- Carries the tool of a guided air cylinder and ties its three rods together.
- Datum: the back face, centred on the piston rod; y across, z up, mm.
- Piston rod: 8 mm, flat end, M4 thread inside, at y 0. It needs at least 0.2 of sideways freedom before its M4 x 12 cap screw is tight.
- Guide rods at y ±23: 6.96 spigots, 3.8 long, with M5 threads inside, on 9.96 rods whose shoulders meet the back face. These locate the plate. Their M5 x 10 button heads are 9.5 wide and 2.75 high.
- Tool on the front face: M5 screws at y ±27, z ±8; 3 mm dowels at y ±12. Nothing may stand proud there.
- Loads: 37 N sideways, 0.69 N m of twist, and up to 1.4 kN along the stroke at the stops.
- Room: 75 wide, 34 high. Tools are changed often.
- 12,000 a year, indoors.

The plate is a flat bar with holes, so drawn C45 of 25 x 8 is sawn to 62 mm, then drilled, counterbored and tapped. The spigot and dowel holes are reamed, as a drill alone can't hold their fits. Nickel keeps rust off. Steel threads also stand frequent tool changes better than aluminium ones.

The 8 mm thickness sinks every head. Counterbores 3.8 deep over the guide rods leave 4.2 mm of web. That is longer than the 3.8 mm spigots, so the bolts clamp the shoulders and hold the rods square. The 7 mm holes locate the spigots within 0.04 mm, while the centre hole of 4.5 mm lets the piston rod find its own line.

At the stop, 700 N on each pair of tool screws, 27 mm out, bends the middle. Counting only the 17 mm beside the counterbore, 18,900 / (17 x 8² / 6) = 104 MPa.

The model, in OpenSCAD:

```openscad
// Plate. The rods meet its back, z = 0; the tooling sits on z = PLATE_T. Its width lies along x.

$fn = 96;
eps = 0.01;

M5 = 5;
EDGE_BREAK = 0.3;
GUIDE_Y = 23;
DOWEL_D = 3;  // H7, for the tool's ISO 2338 pins
DOWEL_Y = 12;
PLATE_W = 62;
PLATE_H = 25;
PLATE_T = 8;
TOOL_Y = 27;  // M5 for the tooling
TOOL_Z = 8;
TOOL_HOLES = [for (y = [-TOOL_Y, TOOL_Y], z = [-TOOL_Z, TOOL_Z]) [y, z]];
GUIDE_CBORE_D = 10.5;
GUIDE_CBORE_DEPTH = 3.8;
ROD_CLEAR_D = 4.5;
ROD_CBORE_D = 8;
ROD_CBORE_DEPTH = 4.4;
SPIGOT_D = 7;

module chamfered_box(size, c) {
    translate([0, 0, size.z / 2])
        hull() {
            cube([size.x, size.y - 2 * c, size.z - 2 * c], center = true);
            cube([size.x - 2 * c, size.y, size.z - 2 * c], center = true);
            cube([size.x - 2 * c, size.y - 2 * c, size.z], center = true);
        }
}

module hole(d) {
    translate([0, 0, -eps])
        cylinder(h = PLATE_T + 2 * eps, d = d);
}

module counterbore_hole(d, cbore_d, depth) {
    hole(d);
    translate([0, 0, PLATE_T - depth])
        cylinder(h = depth + eps, d = cbore_d);
}

// Breaks the edge of a hole at z = 0
module hole_chamfer(d) {
    translate([0, 0, -eps])
        cylinder(h = EDGE_BREAK + 2 * eps, r1 = d / 2 + EDGE_BREAK + eps, r2 = d / 2 - eps);
}

difference() {
    chamfered_box([PLATE_W, PLATE_H, PLATE_T], EDGE_BREAK);

    counterbore_hole(ROD_CLEAR_D, ROD_CBORE_D, ROD_CBORE_DEPTH);

    for (y = [-GUIDE_Y, GUIDE_Y])
        translate([y, 0, 0]) {
            counterbore_hole(SPIGOT_D, GUIDE_CBORE_D, GUIDE_CBORE_DEPTH);
            hole_chamfer(SPIGOT_D);
        }

    for (p = TOOL_HOLES)
        translate(p)
            hole(M5);

    for (y = [-DOWEL_Y, DOWEL_Y])
        translate([y, 0, 0]) {
            hole(DOWEL_D);
            hole_chamfer(DOWEL_D);
            translate([0, 0, PLATE_T])
                mirror([0, 0, 1])
                    hole_chamfer(DOWEL_D);
        }
}
```
